This is the fixed axle of a robot's drive wheel, with the gear reducer inside it. Datum: the outer face of the rocker plate, distances outward.

- Rocker: 20 mm plate, 90 mm hole, six M8 threads on a 122 mm circle.
- Two tapered roller bearings, bore 90, width 23: inner rings at 23 to 46 and 49 to 72. A clamping ring with four M5 screws on a 66 mm circle holds the outer one; leave 0.5 mm for a shim.
- Lip seal for a 100 mm shaft, at 10 to 22.
- Rotating hub: a lip of 148 mm bore at 7 to 10, and its inner face from 10.
- Reducer: 80 mm body entering from the rocker's side, output face at 39, pilot 60 x 3, four M6 threads on a 70 mm circle.
- A rotating 38 mm boss reaches in as far as 50.

The wheel carries up to 4.4 kN at 45 mm, and 160 N m peak. 400 a year.

Everything here is round and coaxial, so the piece is turned from a C45 billet, with the bearing and seal seats ground afterwards.

The flange is 144 mm across and 8 mm thick: it passes inside the hub's 148 mm lip and stays 2 mm short of the hub's face. With so little room the six M8 screws are countersunk. An 8 mm long pilot centres the spindle in the rocker.

An 81 mm bore takes the reducer and leaves a 4.5 mm wall under the first bearing. At the start of the first bearing the wheel's load bends it with 4.4 kN x 22 mm, about 4 MPa on that tube, so the thin wall is no concern.

At 39 mm an inner shoulder carries the reducer, located in a 60.03 mm seat. Its screws go in from the wheel's side, with heads sunk in 11 mm counterbores over 12 mm of metal. The 42 mm bore beyond clears the rotating boss by 2 mm all round. The end stops at 71.5 mm, which leaves the shim its 0.5 mm.

The part in FreeCAD (millimetres):

```python
"""Spindle."""

import math
import FreeCAD as App
import Part
from FreeCAD import Vector

ROCKER_EYE = 72
TAPER_D = 90
TAPER_W = 23
TAPER_GAP = 3
SEAL_D = 100
SPINDLE_FLANGE, SPINDLE_PILOT, SPINDLE_PCD, SPINDLE_SEAT = 8, 8, 122, 23
SPINDLE_L = SPINDLE_SEAT + 2 * TAPER_W + TAPER_GAP
SPINDLE_BORE = 42
RING_PCD = 66
SHIM_T, CONE_SEAT = 0.5, TAPER_D - 0.02  # the shim is chosen in steps of 0.05 to set the bearings' play
SPINDLE_END = SPINDLE_L - SHIM_T
REDUCER_FACE = 39
REDUCER_D = 80
REDUCER_PILOT = 60
REDUCER_PCD = 70
PITCH = {3: 0.5, 4: 0.7, 5: 0.8, 6: 1, 8: 1.25, 10: 1.5, 12: 1.75, 16: 2}
CLEAR = {3: 3.4, 4: 4.5, 5: 5.5, 6: 6.6, 8: 9, 10: 11}
SUNK_HEAD = 2.24  # x d


def ring(pcd, count, z, start=0):
    turns = [math.radians(start + 360 * k / count) for k in range(count)]
    return [Vector(pcd / 2 * math.cos(t), pcd / 2 * math.sin(t), z) for t in turns]


def section(steps):
    """Half section of a turned piece, from corners (diameter, height) or (diameter, height, chamfer)."""
    corners = [Vector(d / 2, 0, z) for d, z, *_ in steps]
    points = []
    for i, (d, z, *size) in enumerate(steps):
        corner = corners[i]
        if size:
            for neighbour in (corners[i - 1], corners[(i + 1) % len(corners)]):
                points.append(corner + (neighbour - corner).normalize() * size[0])
        else:
            points.append(corner)
    return Part.Face(Part.makePolygon(points + [points[0]]))


def drill(places, d, depth):
    return [Part.makeCylinder(d / 2, depth, p - Vector(0, 0, depth)) for p in places]


def tap(places, d, depth):
    """A blind thread, with the core hole three pitches deeper."""
    return drill(places, d, depth) + drill(places, round(d - PITCH[d], 1), depth + 3 * PITCH[d])


def countersink(places, d, depth):
    head = SUNK_HEAD * d / 2
    return drill(places, CLEAR[d], depth) + [Part.makeCone(0, head, head, p - Vector(0, 0, head)) for p in places]


part = section([(REDUCER_D + 1, -SPINDLE_PILOT, 0.5), (TAPER_D - 0.03, -SPINDLE_PILOT, 1), (TAPER_D - 0.03, 0), (2 * ROCKER_EYE, 0, 0.5), (2 * ROCKER_EYE, SPINDLE_FLANGE, 0.5),
                (SEAL_D, SPINDLE_FLANGE), (SEAL_D, SPINDLE_SEAT, 0.8), (CONE_SEAT, SPINDLE_SEAT), (CONE_SEAT, SPINDLE_END, 1), (SPINDLE_BORE, SPINDLE_END, 0.5),
                (SPINDLE_BORE, REDUCER_FACE + 4), (REDUCER_PILOT + 0.03, REDUCER_FACE + 4), (REDUCER_PILOT + 0.03, REDUCER_FACE, 0.5), (REDUCER_D + 1, REDUCER_FACE)])
part = part.revolve(Vector(0, 0, 0), Vector(0, 0, 1), 360)
part = part.cut(countersink(ring(SPINDLE_PCD, 6, SPINDLE_FLANGE), 8, SPINDLE_FLANGE))
part = part.cut(drill(ring(REDUCER_PCD, 4, SPINDLE_L, 45), CLEAR[6], SPINDLE_L - REDUCER_FACE))
part = part.cut(drill(ring(REDUCER_PCD, 4, SPINDLE_L, 45), 11, SPINDLE_L - REDUCER_FACE - 12))
part = part.cut(tap(ring(RING_PCD, 4, SPINDLE_END), 5, 10))

result = part.removeSplitter()
Part.show(result)
```
